This part closes the top of a toy robot's gearbox tower and guides what passes through it. Positions are from the waist axis (x across, y forward) and the floor (z).

- Two push rods, 2 mm at the foot and slightly tapered, stand at x = ±10.6, y = 7.9. They lift 3 mm, twice a second.
- The cams under them turn about a cross shaft and reach up to z = 42.1. They push each rod's foot fore and aft with up to about 2 N. A 14 mm gear on the same shaft, at x = -9.3 to -7, reaches up to z = 43.3.
- An upright 2 mm timing shaft at x = 0, y = 15.5 needs a bearing. Its gear ends at z = 37.4 and a crank, which sweeps a radius of 9.6 mm, starts at z = 47.3. It is pushed sideways with about 2 N.
- The tower's side walls are 24 mm apart inside, and its front wall has an inner radius of 22 mm. Each side wall has two slots, 3.2 mm wide and from z = 43.65 to 45.05, at y = 2.8 and 13.6, and a notch beside the rod, 5.6 mm wide and open upward from z = 43.65. The motor is behind y = -1.7, and from z = 43.7 up a wall in front of it reaches to y = -0.1.
- The tower closes from left and right, and that should hold the part without screws.
- 50,000 a year, greased, indoors.

One ABS moulding can be lid, rod guide and bearing together, pulled straight up and down. The lid is a 1.3 mm plate at z = 43.7 to 45. Two 3 mm wide tabs on each side reach into the tower's walls, so closing the halves traps it.

The rods tip under the cams' side push, so I want long guides. Tubes rise to z = 55, and cheeks in front of and behind each rod run down to 42.4, which leaves 0.3 mm over the cam's nose. That makes 12.6 mm of guidance. The holes are 2.25 mm at the lid and widen upward with draft, as the rods do.

The timing shaft gets a 2.12 mm bore, 9.6 mm long, filling the space between gear and crank with 0.2 mm left below and 0.05 mm above. A cross rib under the plate, 1.2 mm thick and almost as wide as the tower, keeps this boss upright against the sideways push.

The model, in CadQuery:

```python
"""Rod guide. The tower's lid, with the guides of the push rods and the timing shaft's bearing."""

from math import cos, radians, sin, tan
import cadquery as cq


def step(start, distance, angle):
    return start[0] + distance * cos(radians(angle)), start[1] + distance * sin(radians(angle))


RIB = 1.2
DRAFT = 0.6
MODULE = 0.5
MESH_PLAY = 0.1
FACE = 2.3
Z_PINION = 10
Z_WHEEL = 30
Z_LAST = 13
Z_SHAFT = 26
Z_TIMING = 20
RUN_D = 2.12
WORM_D = 5


def centres(a, b):
    return MODULE * (a + b) / 2 + MESH_PLAY


CROWN_AT = (-9.2, 26.3)
SECOND_AT = step(CROWN_AT, centres(Z_PINION, Z_WHEEL), 36)
THIRD_AT = step(SECOND_AT, centres(Z_PINION, Z_WHEEL), -35)
CAMSHAFT_AT = step(THIRD_AT, centres(Z_LAST, Z_SHAFT), 86)
TIMING_AT = (0, CAMSHAFT_AT[0] + (WORM_D + MODULE * Z_TIMING) / 2 + MESH_PLAY)
ROD_X = 10.6
ROD_D = 2
CRANK_Z = (47.3, 50.3, 53.8)
CHASSIS_WALL = 1.2
TOWER_HALF = 13.2
TOWER_R = (20, 23.2)
GUIDE_Z, GUIDE_CHEEKS, GUIDE_TABS = (43.7, 45, 55), 42.4, (2.8, 13.6)
GUIDE_BOSS = (CAMSHAFT_AT[1] + FACE / 2 + 0.2, CRANK_Z[0] - 0.05)


def lean(angle):
    return tan(radians(angle))


def rod(at, d, a, b, draft):
    """A round rod of diameter d at level a, leaning in by draft toward level b."""
    length = abs(b - a)
    cone = cq.Solid.makeCone(
        d / 2, d / 2 - length * lean(draft), length, cq.Vector(*at, a), cq.Vector(0, 0, 1 if b > a else -1)
    )
    return cq.Workplane(obj=cone)


def bore(d, low, top, at):
    """A bore with a lead-in at both ends, and draft on both sides of a straight middle."""
    r, mid, half = d / 2, (low + top) / 2, (top - low) / 2
    mouth = r + (half - 3.1) * lean(DRAFT)
    side = [(r, 2.8), (mouth, half - 0.3), (mouth + 0.2, half), (0, half)]
    profile = [(u, mid - w) for u, w in side[::-1]] + [(u, mid + w) for u, w in side]
    return cq.Workplane("XZ", origin=(*at, 0)).polyline(profile).close().revolve(360, (0, 0), (0, 1))


TOWER_IN = TOWER_HALF - CHASSIS_WALL

low, top, tube = GUIDE_Z
hole = ROD_D + 0.25
base = cq.Workplane("XY", origin=(0, 0, low))

part = (
    base.circle(TOWER_R[1] - CHASSIS_WALL - 0.15)
    .extrude(top - low)
    .intersect(
        cq.Workplane("XY", origin=(0, 0.1, low)).box(
            2 * TOWER_IN - 0.2, 30, top - low, centered=(True, False, False)
        )
    )
)
for y in GUIDE_TABS:
    part = part.union(
        cq.Workplane("XY", origin=(0, y, low)).box(2 * TOWER_HALF, 3, top - low, centered=(True, True, False))
    )

for s in (1, -1):
    part = part.union(rod((s * ROD_X, CAMSHAFT_AT[0]), 5.3, low, tube, DRAFT))

# cheeks take the cams' side thrust
inner, outer = hole / 2 + 0.01, 2.4
for s in (1, -1):
    for k in (1, -1):
        part = part.union(
            cq.Workplane("XY", origin=(s * ROD_X, CAMSHAFT_AT[0] + k * (inner + outer) / 2, GUIDE_CHEEKS)).box(
                2, outer - inner, low - GUIDE_CHEEKS, centered=(True, True, False)
            )
        )

for end in GUIDE_BOSS:
    part = part.union(rod(TIMING_AT, 4.8, low, end, DRAFT))

# holds the bearing upright against the sideways push on the shaft
rib_height = low - (GUIDE_BOSS[0] + 0.4)
rib_inset = rib_height * lean(DRAFT)
rib = (
    cq.Workplane("XY", origin=(*TIMING_AT, low - rib_height))
    .rect(2 * (TOWER_IN - 0.2 - rib_inset), RIB - 2 * rib_inset)
    .workplane(offset=rib_height)
    .rect(2 * (TOWER_IN - 0.2), RIB)
    .loft(ruled=True)
)
part = part.union(rib)

for s in (1, -1):
    part = part.cut(rod((s * ROD_X, CAMSHAFT_AT[0]), hole, low, tube, -DRAFT))
part = part.cut(bore(RUN_D, GUIDE_BOSS[0], GUIDE_BOSS[1], TIMING_AT))

result = part
```
